Behind its 80 mm barrel, a motor spindle needs a part that takes the hoses and carries the rear bearings. Distances run rearward from the barrel's rear face, angles clockwise from the top, seen from the nose.

- Barrel: its last 4 mm can locate the part. Six M3 threads at 37 mm radius, every 60° from 15°. 2.5 mm ducts at 37 mm radius: air 0°, water 30 and 330°.
- G1/8 hose fittings at those three angles, 19 mm back; water at 3 bar.
- Bearing sleeve: 49.98 mm outside, from 4 to 30 mm, sliding a few tenths. Eight springs at 20 mm radius push it rearward from 3 mm, 400 N together. A 3 mm pin at 20 mm radius, 22.5°, stops it turning.
- Shaft: 27.8 mm.
- Motor leads: 7 mm ways at 30 mm radius, 100 and 265°.
- Rear housing: 81.95 mm spigot, face at 33 mm, four M4 screws at 44.5 mm radius from 45°.
- Inside the housing, seated at 31 mm: encoder head, two M3 screws 15 mm apart, their middle at 29.5 mm radius, 225°; guard over the shaft's end, three M3 screws at 29.5 mm radius, every 120° from 60°; earth lug, one M4 screw at 31 mm radius, 145°.
- Tool release pulls the housing rearward with 5.1 kN.
- Body at most 115 mm across.
- 300 a year.

The rear bearings must line up with the barrel, so one part holds both fits: an 80.005 mm register, 4 mm deep, ground to suit its barrel, and a 50 mm bore in which the bearing sleeve slides with 0.02 mm of play. I use 17-4PH, bought aged, then turned and ground. It resists the water and keeps those fits.

- A 3 mm wall with a 30 mm hole for the shaft separates the two bores. The springs push against it, and it holds the sleeve's pin.
- Three ports meet 2.5 mm drillings that continue the barrel's ducts. Each has a 5 mm recess, 0.8 mm deep, for an O-ring at the joint.
- No M3 screw comes nearer than 15° to a port, which leaves about 3.5 mm of steel between them. Their heads are sunk behind the ports. The release force puts 5,100 / 6 = 850 N on each, or 170 MPa.
- The outside is 98 mm, with 16 mm flats spot-faced for the fittings.
- The rear has an 82 mm register and M4 threads for the housing, and further threads inside.

CAD program (FreeCAD, mm):

```python
"""Connection ring.

z runs rearward from the ring's front face, 4 mm ahead of the barrel's rear face, and x points up.
Constants ending in _Z count from the shaft's front face instead, which puts the barrel's rear face at 226.
"""

import FreeCAD as App
import Part
from FreeCAD import Vector

EDGE = 0.4  # chamfer on turned edges


def steps(*rows, bore=False):
    """Contour from rows of (diameter, end[, front chamfer, rear chamfer]), with its proud corners chamfered."""
    way, start, points = -1 if bore else 1, 0, []
    beside = [-1000 * way, *(row[0] for row in rows), -1000 * way]
    for k, (d, end, *chamfers) in enumerate(rows):
        front, rear = (max(0, min(c, way * (d - other) / 2)) for c, other in zip(chamfers or (EDGE, EDGE), beside[k::2]))
        points += [(d - 2 * way * front, start), (d, start + front), (d, end - rear), (d - 2 * way * rear, end)]
        start = end
    return list(dict.fromkeys((round(d, 3), round(z, 3)) for d, z in points))


def bores(*rows):
    return steps(*rows, bore=True)


def around(count, start=0):
    return [start + k * 360 / count for k in range(count)]


RING_Z = 222
HOUSING_Z = 259
JOINT_Z = 226
WALL_Z = 229
FLOOR_Z = 257
BARREL_D = 80
RING_D = 98
G18_D, G18_PITCH = 9.73, 0.907
BARREL_SCREW_HOLE, BARREL_SCREW_COUNTERBORE = 3.4, 6
HEAD_SCREW_D, GUARD_SCREW_D = 3, 3
HOUSING_SCREW_D, EARTH_SCREW_D = 4, 4
TAP_DEPTH = 10
WALL_R = 37
PORT_Z, PORT_SEAT_R, PORT_SEAT_D, PORT_DEPTH = 245, 48, 16, 8.5
PORT_ANGLES = 30, 0, -30
DUCT_D, PORT_DRILLED = 2.5, 13  # water and air drillings
BARREL_ANGLES = around(6, 15)
BOLT_R = 44.5
HOUSING_ANGLES = around(4, 45)
LEAD_R = 30
LEAD_D = 7
PHASE_ANGLE = 100
SENSOR_ANGLE = -95
EARTH_R = 31
EARTH_ANGLE = 145
HEAD_R = 29.5
HEAD_ANGLE = -135
HEAD_PITCH = 15
RING_L = HOUSING_Z - RING_Z
SLIDER_D = 50
CLEAR_D = 30
REGISTER_D = 82
RING_SEAT = BARREL_D + 0.005  # ground to suit its barrel
POCKET_R = 20
PIN_D = 3
PIN_L = 10
PIN_ANGLE = 22.5
RING_OUTSIDE = steps((RING_D, RING_L, 1.5, EDGE))
RING_INSIDE = bores((RING_SEAT, JOINT_Z - RING_Z - 1, EDGE, 0), (BARREL_D + 0.4, JOINT_Z - RING_Z),
                    (CLEAR_D, WALL_Z - RING_Z), (SLIDER_D, FLOOR_Z - RING_Z), (REGISTER_D, RING_L))
DUCT_SEAL_D, DUCT_SEAL_DEPTH = 5, 0.8
BARREL_SCREW_Z = 250
GUARD_R = 29.5
GUARD_ANGLES = around(3, 60)


def polar(z, angle=0, r=0):
    turn = App.Placement(Vector(0, 0, 0), App.Rotation(Vector(0, 0, 1), angle))
    return turn * App.Placement(Vector(r, 0, z), App.Rotation())


def radial(z, angle, r):
    """A place on the round whose z points outward and whose x points to the rear."""
    tilt = App.Rotation(Vector(0, 1, 0), 90) * App.Rotation(Vector(0, 0, 1), 180)
    return polar(z, angle, r) * App.Placement(Vector(0, 0, 0), tilt)


def circle_of(z, angles, r):
    return [polar(z, angle, r) for angle in angles]


def turned(outside, inside):
    points = [Vector(d / 2, 0, z) for d, z in outside + inside[::-1]]
    section = Part.Face(Part.makePolygon(points + points[:1]))
    return section.revolve(Vector(0, 0, 0), Vector(0, 0, 1), 360)


def drill(places, d, depth, up=False):
    hole = Part.makeCylinder(d / 2, depth, Vector(0, 0, 0 if up else -depth))
    return [hole.transformed(place.toMatrix()) for place in places]


joint, floor = JOINT_Z - RING_Z, FLOOR_Z - RING_Z
holes = []

ports = [radial(PORT_Z - RING_Z, angle, PORT_SEAT_R) for angle in PORT_ANGLES]  # G1/8 ports
holes += drill(ports, PORT_SEAT_D, 2, up=True)
holes += drill(ports, G18_D, PORT_DEPTH)
holes += drill(ports, round(G18_D - G18_PITCH, 1), PORT_DRILLED)

ducts = circle_of(joint, PORT_ANGLES, WALL_R)
holes += drill(ducts, DUCT_D, PORT_Z - JOINT_Z, up=True)
holes += drill(ducts, DUCT_SEAL_D, DUCT_SEAL_DEPTH, up=True)

barrel_screws = circle_of(BARREL_SCREW_Z - RING_Z, BARREL_ANGLES, WALL_R)
holes += drill(barrel_screws, BARREL_SCREW_HOLE, RING_L)
holes += drill(barrel_screws, BARREL_SCREW_COUNTERBORE, RING_L, up=True)

holes += drill(circle_of(floor, (PHASE_ANGLE, SENSOR_ANGLE), LEAD_R), LEAD_D, RING_L)
holes += drill(circle_of(RING_L, HOUSING_ANGLES, BOLT_R), HOUSING_SCREW_D, TAP_DEPTH)
holes += drill([polar(floor, EARTH_ANGLE, EARTH_R)], EARTH_SCREW_D, TAP_DEPTH)

head_screws = [polar(floor, HEAD_ANGLE, HEAD_R) * App.Placement(Vector(0, y, 0), App.Rotation())
               for y in (-HEAD_PITCH / 2, HEAD_PITCH / 2)]
holes += drill(head_screws, HEAD_SCREW_D, TAP_DEPTH)

holes += drill(circle_of(floor, GUARD_ANGLES, GUARD_R), GUARD_SCREW_D, TAP_DEPTH)
holes += drill([polar(joint, PIN_ANGLE, POCKET_R)], PIN_D, PIN_L, up=True)

ring = turned(RING_OUTSIDE, RING_INSIDE)
for hole in holes:
    ring = ring.cut(hole)

result = ring
Part.show(result)
```
